Each small roller of a robot wheel needs a rigid middle that carries its rubber tread and runs on two ball bearings. Quantity is 7,200 a year.

Measure from the roller's middle along its axis. The bearings are 4 x 9 x 4 mm, with their inner faces at ±15.45. Between them runs a fixed axle 5 mm across. Outside each bearing sits a hexagon collar, 6.35 mm over its corners, which a socket must reach from the end. Fixed plates stand at ±22 and must not be touched.

The tread is natural rubber, bonded on, from -21 to +21. Outside it measures 19 mm in the middle and 14 mm at the ends, and it wants at least 1.5 mm of rubber everywhere. The worst load is 217 N across the roller. Indoor, dry.

The 14 mm tread ends, less 1.5 mm of rubber a side, leave 11 mm for the outside. A 9 mm bearing inside that leaves a wall of 1 mm, so I want metal rather than plastic: 6061-T6, cut from drawn tube and turned only at the ends.

The tube's 7.5 mm bore clears the 5 mm axle and leaves a shoulder for each bearing. With 217 N at mid-length and the bearing centres 34.9 mm apart, the bending moment is 1.9 N m and the stress about 18 MPa.

Each seat is bored to 8.99 mm for a light press fit and runs from the end to ±15.45, with a 0.3 mm lead-in. It is 6 mm deep for a 4 mm bearing, so the bearing lies 2 mm inside, and the collar has room round it for a socket. The core is 42.9 mm long, which keeps 0.55 mm clear of each plate.

The part in build123d (millimetres):

```python
"""Roller core."""

from build123d import *

ROLLER_SPAN = 44  # between the two fixed plates
CORE_D, CORE_BORE, CORE_L = 11, 7.5, 42.9
ROLLER_BEARING = (4, 9, 4, 5.6)  # bore, outside, width, inner ring of a 684
COLLAR_L = 2.5
ROLLER_PLAY = 0.05
ROLLER_BEARING_AT = ROLLER_SPAN / 2 - COLLAR_L - ROLLER_PLAY - ROLLER_BEARING[2]
N7 = -0.01


def turned(*outline):
    """A solid of revolution about z; each corner is (diameter, z) or (diameter, z, chamfer)."""
    with BuildPart() as piece:
        with BuildSketch(Plane.XZ) as section:
            Polygon(*[(p[0] / 2, p[1]) for p in outline], align=None)
            for d, z, size in (p for p in outline if len(p) == 3):
                chamfer(section.vertices().sort_by_distance((d / 2, z, 0))[0], size)
        revolve(axis=Axis.Z)
    return piece.part


seat, end = ROLLER_BEARING[1] + N7, CORE_L / 2

result = turned((CORE_D, -end), (CORE_D, end), (seat, end, 0.3), (seat, ROLLER_BEARING_AT), (CORE_BORE, ROLLER_BEARING_AT),
              (CORE_BORE, -ROLLER_BEARING_AT), (seat, -ROLLER_BEARING_AT), (seat, -end, 0.3))
```
